The slow stage of a two-stage planetary gearbox is driven by a sun gear fixed in the first stage's carrier. With the carrier's motor-side face as datum, the carrier is 5 mm thick and has a broached bore with 24 teeth of module 0.7, 17.2 mm across its tooth roots. Four planets of 36 teeth, module 0.7 and 20°, stand 21 mm off the axis and occupy 6.25 to 19.25 mm. The next carrier's face lies at 19.8 mm, and the pair floats 0.2 mm each way. A brake stop brings 45 Nm; in normal running it is 23 Nm at 500 rpm, in grease.

Gear and carrier bore both have 24 teeth of module 0.7, so one hobbing pass over the full length cuts the running teeth and the drive spline together. There is no second tooth form and no key.

Over the first 5 mm the outside is reduced from 18.2 to 17.23 mm, a 0.03 mm press fit in the carrier's tooth roots. The step left behind stops against the carrier's face.

The sun is 19.4 mm long. In the middle of its float it covers the planets and stays 0.4 mm short of the next carrier. In a brake stop each mesh carries 45 / (4 × 0.0084) = 1,340 N, or about 1,340 / (13 × 0.7) × 2.7 = 400 MPa at the tooth root. Case-hardened 16MnCr5 takes that with a tough core. After hardening, the flanks are vibratory finished and the spline's outside is ground. A 5 mm hole runs through the middle.

The model, in build123d:

```python
"""Output sun. Its teeth are turned down at one end, where they are the first carrier's spline."""

import math
from build123d import *

EDGE = 0.3
PRESS = 0.03
B6005 = (25, 47, 12)
BORE_CLIP = {40: (42.5, 1.75, 3.9), 47: (49.5, 1.75, 4.4), 52: (55, 2, 4.7), 55: (58, 2, 5)}  # DIN 472
FACE_X = 109.5
OUTPUT_PILOT_HEIGHT = 3
MODULE, PRESSURE_ANGLE, BACKLASH = 0.7, 20, 0.025  # every tooth is this much thin: with the needles' play, about 11 arcmin at the output
SUN_TEETH = 24
SUN_D = MODULE * (SUN_TEETH + 2)
FACE_2 = 13
CARRIER_1 = 5
CARRIER_2 = 10.5
WASHER = 0.5
END_WASHER = 1
END_PLAY, FLOAT = 0.1, 0.2  # of a planet between its washers, and of the input carrier each way
SUN_SPLINE_D, SUN_HOLE_D = 17.2, 5
SUPPORT_WASHER = (25, 35, 0.5)  # DIN 988; it also backs the output pins
BEARING_RECESS = 1.5
PRELOAD = 0.085  # each output bearing's inner ring is drawn in this far: on their press fits, the pair stands back to back under about 400 N
OUTER_BEARING_X = FACE_X + OUTPUT_PILOT_HEIGHT - BEARING_RECESS - B6005[2]
OUTPUT_CLIP_X = OUTER_BEARING_X - BORE_CLIP[47][1]
INNER_BEARING_X = OUTPUT_CLIP_X - B6005[2]
CARRIER_2_X = INNER_BEARING_X + PRELOAD - SUPPORT_WASHER[2] - CARRIER_2
PLANET_2_X = CARRIER_2_X - WASHER - END_PLAY / 2 - FACE_2
PIN_2_X = PLANET_2_X - END_PLAY / 2 - END_WASHER
CARRIER_1_X = PIN_2_X - FLOAT - CARRIER_1
SUN_2 = CARRIER_2_X - 2 * FLOAT - CARRIER_1_X
OUTPUT_SUN = [(SUN_SPLINE_D + PRESS, 0, EDGE), (SUN_SPLINE_D + PRESS, CARRIER_1), (SUN_D, CARRIER_1), (SUN_D, SUN_2, EDGE)]


def polar(radius, angle):
    return radius * math.cos(math.radians(angle)), radius * math.sin(math.radians(angle))


def plain(d, length, edge=0.0):
    """The outline of a plain cylinder or bore from z = 0."""
    return [(d, 0, edge), (d, length, edge)]


def section(outside, inside=None):
    """The half section between two outlines, to be revolved about Z; without an inner one it reaches the axis."""
    points = [*outside, *reversed(inside or [(0, outside[0][1]), (0, outside[-1][1])])]
    with BuildSketch(Plane.XZ) as half:
        Polygon(*[(d / 2, z) for d, z, *_ in points], align=None)
        for d, z, *edge in points:
            if any(edge):
                corner = half.vertices().sort_by_distance((d / 2, z, 0))[0]
                (chamfer if edge[0] > 0 else fillet)(corner, abs(edge[0]))
    return half.sketch


def flank(teeth, thick, r0, r1, count=3):
    """Points (radius, angle from the tooth's middle) up an involute flank; thick is added to the tooth at its pitch circle."""
    pressure, pitch_r = math.radians(PRESSURE_ANGLE), MODULE * teeth / 2
    base = pitch_r * math.cos(pressure)
    involute = lambda a: math.tan(a) - a
    half = (math.pi * MODULE / 2 + thick) / (2 * pitch_r) + involute(pressure)
    radii = [max(r0, base) + (r1 - max(r0, base)) * k / (count - 1) for k in range(count)]
    return [(r, math.degrees(half - involute(math.acos(min(base / r, 1))))) for r in radii]


def toothed(teeth, thick, root_d, tip_d, foot=0.3 * MODULE):
    """A spur wheel's outline with a tooth on +X; the roots are rounded from the foot of each flank."""
    side, step = flank(teeth, thick, root_d / 2 + foot, tip_d / 2), 360 / teeth
    with BuildSketch() as wheel:
        with BuildLine():
            for k in range(teeth):
                rising, falling = [polar(r, k * step - a) for r, a in side], [polar(r, k * step + a) for r, a in reversed(side)]
                ThreePointArc(*rising)
                ThreePointArc(rising[-1], polar(tip_d / 2, k * step), falling[0])
                ThreePointArc(*falling)
                ThreePointArc(falling[-1], polar(root_d / 2, (k + 0.5) * step), polar(side[0][0], (k + 1) * step - side[0][1]))
        make_face()
    return wheel.sketch


def spur(teeth, thick=-BACKLASH):
    """Hobbed teeth, drawn a little past their tips: the turned blank gives the outside diameter."""
    return toothed(teeth, thick, MODULE * (teeth - 2.5), MODULE * (teeth + 2.2))


with BuildPart() as sun:
    extrude(spur(SUN_TEETH), SUN_2)
    revolve(section(OUTPUT_SUN, plain(SUN_HOLE_D, SUN_2)), Axis.Z, mode=Mode.INTERSECT)

result = sun.part
```
